We need the hatch that closes the middle of the underside of a small camera drone. It also carries and cools the video unit, and the craft (0.9 kg) lands on it.

Origin at the middle of the four rotors, underside at z = 0, nose toward -y, mm. The hatch is held from below by M2 screws into posts at (±22.3, -16.5) and (±16.5, 22.3), whose ends are at z = 2. The video unit sits on top: 33.5 square, turned 45°, 17 g, 10 W, with M2 threads at (±18, 0) and (0, ±18). The propellers suck 2 to 3 litres of air a second in at the belly, through this hatch and through the guard's open hollows to its left and right (about 950 mm² each) and ahead of and behind it (over 1,000 mm² together), and it should sweep the unit's four faces. Cables hang in a neck that runs forward between the front rotors to about y = -70, and need cover on landing as far as y = -44.

Stay at least 45 mm from each rotor axis at (±56.6, ±56.6), to leave the outflow free. 2,000 a year.

The plate must spread 10 W, take landings and lie flat, so I use 2 mm aluminium 5052, laser cut and anodised. A moulded hatch would insulate the unit.

Eight countersunk holes keep every screw head flush with the underside. The 3.8 mm heads sink 0.8 mm and leave 1.2 mm of metal under them.

Four slots, 22 x 3.5 mm, lie parallel to the unit's faces and start 1 mm outside them, so the air passes along its sides. Together they open about 300 mm². The hollows round the hatch open another 2,900 mm² or more, so the slots get less than a tenth of the air, and 3 l/s gives less than 1 m/s in them. Whether that cools the unit at 10 W must be measured before the plate is ordered.

The outline widens to reach the four posts. A tongue runs forward to y = -44 as a skid under the cables. All corners are rounded, and the part needs no bends.

The model, in build123d:

```python
"""Belly plate. Hatch, heat sink of the video unit, and landing skid under the leads in the front neck"""

import functools
import math
from build123d import *

CLEAR = {2: 2.2, 2.5: 2.7, 3: 3.2}
SUNK_HEAD = {2: 3.8, 2.5: 5.6}
PLATE_T = 3.5
COLUMNS = [(22.3, -16.5), (-22.3, -16.5), (16.5, 22.3), (-16.5, 22.3)]
STACK = 25.5 / math.sqrt(2)  # 25.5 x 25.5 pattern, turned 45 degrees
STACK_HOLES = [(STACK, 0), (0, STACK), (-STACK, 0), (0, -STACK)]
BELLY_T, VENT, VENT_OUT = 2, (22, 3.5), 19.5  # an air inlet beside each face of the video unit


def rounded(corners):
    """A face from corners (x, y, radius)."""
    points = [Vector(c[0], c[1]) for c in corners]
    runs = []
    for k, (here, corner) in enumerate(zip(points, corners)):
        back, on = (points[k - 1] - here).normalized(), (points[(k + 1) % len(points)] - here).normalized()
        radius, half = corner[2] if len(corner) > 2 else 0, math.radians(back.get_angle(on)) / 2
        reach = radius / math.tan(half)
        runs.append((here + back * reach, here + (back + on).normalized() * (radius / math.sin(half) - radius), here + on * reach) if radius else (here,))
    edges = []
    for run, following in zip(runs, runs[1:] + runs[:1]):
        if len(run) == 3:
            edges.append(Edge.make_three_point_arc(*run))
        edges.append(Edge.make_line(run[-1], following[0]))
    face = Face(Wire(edges))
    return face if face.normal_at().Z > 0 else -face


def both(half):
    """Corners of the +x half, and their mirror images."""
    return [*half, *((-c[0], *c[1:]) for c in reversed(half) if c[0])]


def turned(profile):
    """A solid of revolution about z from corners (r, z, radius)."""
    with BuildPart() as body:
        revolve(Plane.XZ * rounded(profile), Axis.Z)
    return body.part


def countersink(size):
    """The room of a countersunk screw whose top lies at z = 0."""
    head, hole = SUNK_HEAD[size] / 2, CLEAR[size] / 2
    return turned([(0, 0), (head, 0), (hole, hole - head), (hole, -PLATE_T), (0, -PLATE_T)])


@functools.cache
def belly_sketch():
    with BuildSketch() as belly:
        add(rounded(both([(5, -44, 4), (9, -26, 12), (27.5, -20, 5), (27, 6, 8), (19.5, 27, 4.5)])))
        with PolarLocations(VENT_OUT, 4, 45):
            SlotOverall(*VENT, rotation=90, mode=Mode.SUBTRACT)
    return belly.sketch


BELLY_HOLES = COLUMNS + STACK_HOLES

with BuildPart() as belly:
    extrude(belly_sketch(), BELLY_T)
    with Locations(*(Pos(*spot) * Rot(180, 0, 0) for spot in BELLY_HOLES)):
        add(countersink(2), mode=Mode.SUBTRACT)

result = belly.part
```
